This pawl holds the hook that keeps a circuit breaker closed, until a half-round trip shaft frees it. Points are (rearward, up) in mm from its pivot.
- Pivot: 7.95 mm pin, 5.4 mm between shoulders.
- Hook: 5 mm thick, turning about (65, -46). Its end face, from (13.6, -37.9) to (-1.5, -31.9), presses down with up to 3.7 kN.
- Trip shaft: 10 mm, axis (0, 80), lower half cut away. Set, its front edge is 1.1 mm below the axis and should carry only about 0.4 kN. Tripped, the flat is level and the pawl must pass under it.
- After 8° of turn the hook must be free.
- A spring hook of 0.5 mm wire pulls the pawl back, toward (-37, 98).
- At heights 55 to 65 it passes a notch 16 mm wide, which starts at -16 and is open to the rear.
- 2,000 a year.

The pawl has to turn 3.7 kN at the hook into a force that a light trip shaft can hold. Its toe slants, so the hook's push passes 12 mm from the pivot, while the tail is 79 mm up: 3.7 x 12 / 79 = 0.56 kN, of which friction at the toe leaves an estimated 0.4. If the push went through the pivot, friction would hold the hook after a trip.

The toe reaches 4 mm under the hook, and clears it by 0.6 mm after 8°. The tail ends 0.4 mm below the shaft's axis: the set shaft catches 0.7 mm of it, and the tripped shaft lets it pass.

Above the toe the leg is 8.9 mm wide and bears about 480 MPa, mostly bending. Hence 5 mm 42CrMo4, laser-cut, hardened, and ground in its 8 mm bore. An ear in front of the tail has a 2.5 mm eye for the spring.

The part in CadQuery (millimetres):

```python
"""Trip pawl. Drawn latched: the hook presses its toe away, the half moon holds its tail.

Points are (y, z), rearward and up, with the pivot at (23, 160); the hook turns about CAM_SHAFT.
"""

import math
import cadquery as cq


def polar(centre, radius, angle):
    return (centre[0] + radius * math.cos(math.radians(angle)), centre[1] + radius * math.sin(math.radians(angle)))


def heading(start, end):
    return math.degrees(math.atan2(end[1] - start[1], end[0] - start[0]))


EYE_D = 2.5
PLATE_T = 5
CAM_SHAFT = (88, 114)
PAWL_PIVOT, TRIP_PAWL_EYE, TRIP_SHAFT = (23, 160), (9, 232), (23, 240)


def outline(*corners, r=0):
    """A polygon with its corners rounded by r; a corner (u, v, radius) has a radius of its own."""
    turns = []
    for before, corner, after in zip(corners[-1:] + corners[:-1], corners, corners[1:] + corners[:1]):
        radius = corner[2] if len(corner) > 2 else r
        arrive, leave = heading(before, corner), heading(corner, after)
        half = ((leave - arrive + 180) % 360 - 180) / 2
        back = radius * abs(math.tan(math.radians(half)))
        crown = polar(corner, radius / math.cos(math.radians(half)) - radius, arrive + half + math.copysign(90, half))
        turns.append([polar(corner, -back, arrive), crown, polar(corner, back, leave)] if back > 0.05 else [corner[:2]])
    sketch = cq.Workplane("YZ").moveTo(*turns[0][-1])
    for turn in turns[1:] + turns[:1]:
        sketch = sketch.lineTo(*turn[0])
        if len(turn) == 3:
            sketch = sketch.threePointArc(turn[1], turn[2])
    return sketch.close()


def discs(d, *centres):
    return cq.Workplane("YZ").pushPoints(centres).circle(d / 2)


y, z = TRIP_SHAFT
pawl = (
    outline((11, 120), (23.5, 120, 1), (*polar(CAM_SHAFT, 64, 168.7), 0.3), (*polar(CAM_SHAFT, 69, 168), 0.4), (23, 141),
            (31, 156, 6), (31, 166, 6), (21, 182, 10), (y - 5.05, 228), (y - 5.05, z - 0.4, 0), (y - 12, z - 1.2, 0.5),
            (11, 180), (14, 158), r=3)
    .extrude(PLATE_T)
    .union(discs(7, TRIP_PAWL_EYE).extrude(PLATE_T))
    .cut(discs(8, PAWL_PIVOT).extrude(PLATE_T))
    .cut(discs(EYE_D, TRIP_PAWL_EYE).extrude(PLATE_T))
)

result = pawl
```
